A toothed pulley hangs on a servo motor's downward shaft, some way below the shaft's shoulder. Something must hold that distance and keep the belt from climbing off the pulley's upper side.

Heights are measured down from the shoulder:
- Shaft 42 mm, shoulder 50 mm in diameter.
- The motor's fixed face reaches down to 2 mm, with an opening 70 mm in diameter round the shaft.
- Pulley's upper face at 24 mm; pulley 110.7 mm in diameter. Its key ends below that face.
- The belt's back runs at 115.9 mm diameter.
- A fixed plate's underside is at 20 mm. The shaft passes it in an opening 130 mm wide, through which everything on the shaft must lift out with the motor.
- An M10 screw in the shaft's end clamps the stack against the shoulder.
- 3,000 rpm, 120 pieces a year.

Spacing and belt guiding happen at the same place, so one turned piece does both: a sleeve with a rim at its lower end. It is C45, turned from a sawn slug and blackened. The torque goes through the pulley's key, which ends lower down, so the collar needs no keyway.

The sleeve is 24 mm long, the whole distance from shoulder to pulley, and 56 mm outside. Its bore is 42.2 mm, so it slides on by hand and the end faces do the locating.

The rim is 120 mm across, 2 mm higher than the belt's back all round, and still passes the 130 mm opening when the motor comes out. It is 3 mm thick because it lies between the pulley at 24 mm and the plate at 20 mm; that leaves 1 mm clear of the plate.

CAD program (FreeCAD, mm):

```python
"""Pulley collar. z runs upward from the pulley's upper face at 0 to the shaft's shoulder at 24."""

import FreeCAD as App
import Part
from FreeCAD import Vector

LEAD_IN = 0.5
SHAFT_D = 42
PULLEY_RECESS = 56  # here the sleeve's outside diameter
RIM_D = 120
RIM_THICK = 3
COLLAR_LENGTH = 24
COLLAR_OUTSIDE = [(RIM_D, 0, LEAD_IN), (RIM_D, RIM_THICK, LEAD_IN), (PULLEY_RECESS, RIM_THICK), (PULLEY_RECESS, COLLAR_LENGTH, 1)]
COLLAR_BORE = [(SHAFT_D + 0.2, 0, LEAD_IN), (SHAFT_D + 0.2, COLLAR_LENGTH, LEAD_IN)]


def chamfered(corners):
    """The (radius, 0, z) points of a closed turned outline, with its chamfers."""
    points = [Vector(corner[0] / 2, 0, corner[1]) for corner in corners]
    out = []
    for k, corner in enumerate(corners):
        here, neighbours = points[k], (points[k - 1], points[(k + 1) % len(points)])
        out += [here + (other - here).normalize() * corner[2] for other in neighbours] if len(corner) > 2 else [here]
    return out


def half_section(outside, bore):
    """Half section on the XZ plane. Outside and bore both run upward."""
    points = chamfered([*outside, *bore[::-1]])
    return Part.Face(Part.makePolygon(points + points[:1]))


collar = half_section(COLLAR_OUTSIDE, COLLAR_BORE).revolve(Vector(0, 0, 0), Vector(0, 0, 1), 360)

result = collar
Part.show(result)
```
